A case gripper hangs under a robot's wrist. This part joins the round adapter on the wrist to the gripper's two beams. Yearly need: 400.

Datum: the tool axis, y along the gripper.

- Above: adapter, 160 mm across, with six M10 screws on a 125 circle, two of them at x 0, passing up from below, and two 10 mm dowels at (−31, ±54).
- Below: two beams, 40 wide and 560 long, centred at x ±95. M8 screws go down into them at y ±170 and ±250. Dowels of 10 mm at (95, 210) and (−95, −210).
- The gripper must come off whole, from above, and go back to the same place.
- A cable strap sits on top at y −268, 50 mm along y, with M6 screws at x ±37.
- Load: 2,750 N down, lifting at 1 g.
- It counts against the payload.

Everything here lies in one plane, so a flat plate is enough: 6061-T6, laser-cut, 15 thick, anodised. Steel would weigh almost three times as much and take that from the cases.

It is 230 wide, flush with the beams' outer sides, and 600 long. That is 20 more than the beams at each end, which gives the cable strap its seat.

Half the load hangs at each end, and the nearer beam screws lie 108 beyond the outermost tool screw: 1,375 N × 0.108 m = 149 N m over 8,600 mm³ is 17 MPa. The thickness also gives dowels and M6 threads a proper length.

Two dowels in two round holes would fight any error in spacing. In each pair one dowel has a reamed hole and the other a slot along the line between them, so the gripper returns to its place without force. Holes are drilled in a jig and the slots milled.

The part in CadQuery (millimetres):

```python
"""Head plate. z points up from the upper face of the adapter, which is 20 thick: the plate lies from z = -35 to -20."""

import math
import cadquery as cq

CLEARANCE = {8: 9, 10: 11}


def polar(radius, degrees):
    return radius * math.cos(math.radians(degrees)), radius * math.sin(math.radians(degrees))


def corners(*pairs):
    return [(a * u, b * v) for u, v in pairs for a, b in ((1, 1), (-1, 1), (-1, -1), (1, -1))]


def dowel_slot(body, first, second):
    """A dowel's hole beside another dowel: it fits across, and leaves the dowel half the travel each way along."""
    along = math.degrees(math.atan2(second[1] - first[1], second[0] - first[0]))
    return body.pushPoints([second]).slot2D(TRAVEL + DOWEL, DOWEL, along).cutThruAll()


DOWEL, TRAVEL = 10, 4
ADAPTER_T, HEAD_PLATE, HEAD_PLATE_T = 20, (230, 600, 20), 15  # length, width, corner radius
BEAM_X = 95
BEAM_TOP = -ADAPTER_T - HEAD_PLATE_T
BEAM_SCREWS = corners((BEAM_X, 250), (BEAM_X, 170))  # clear of the wrist: the gripper comes off whole
HEAD_DOWELS, BEAM_DOWELS = [polar(125 / 2, 120), polar(125 / 2, 240)], corners((BEAM_X, 210))[::2]
STRAP_SCREWS = [(-37, -268), (37, -268)]

length, width, radius = HEAD_PLATE
plate = (
    cq.Workplane("XY", origin=(0, 0, BEAM_TOP))
    .rect(length, width)
    .extrude(HEAD_PLATE_T)
    .edges("|Z")
    .fillet(radius)
    .faces(">Z")
    .workplane(origin=(0, 0, 0))
    .polarArray(125 / 2, 30, 360, 6)
    .hole(CLEARANCE[10])
    .pushPoints(BEAM_SCREWS)
    .hole(CLEARANCE[8])
    .pushPoints(STRAP_SCREWS)
    .hole(6)
    .pushPoints([HEAD_DOWELS[0], BEAM_DOWELS[0]])
    .hole(DOWEL)
)
plate = dowel_slot(plate, *HEAD_DOWELS)
plate = dowel_slot(plate, *BEAM_DOWELS)

result = plate
```
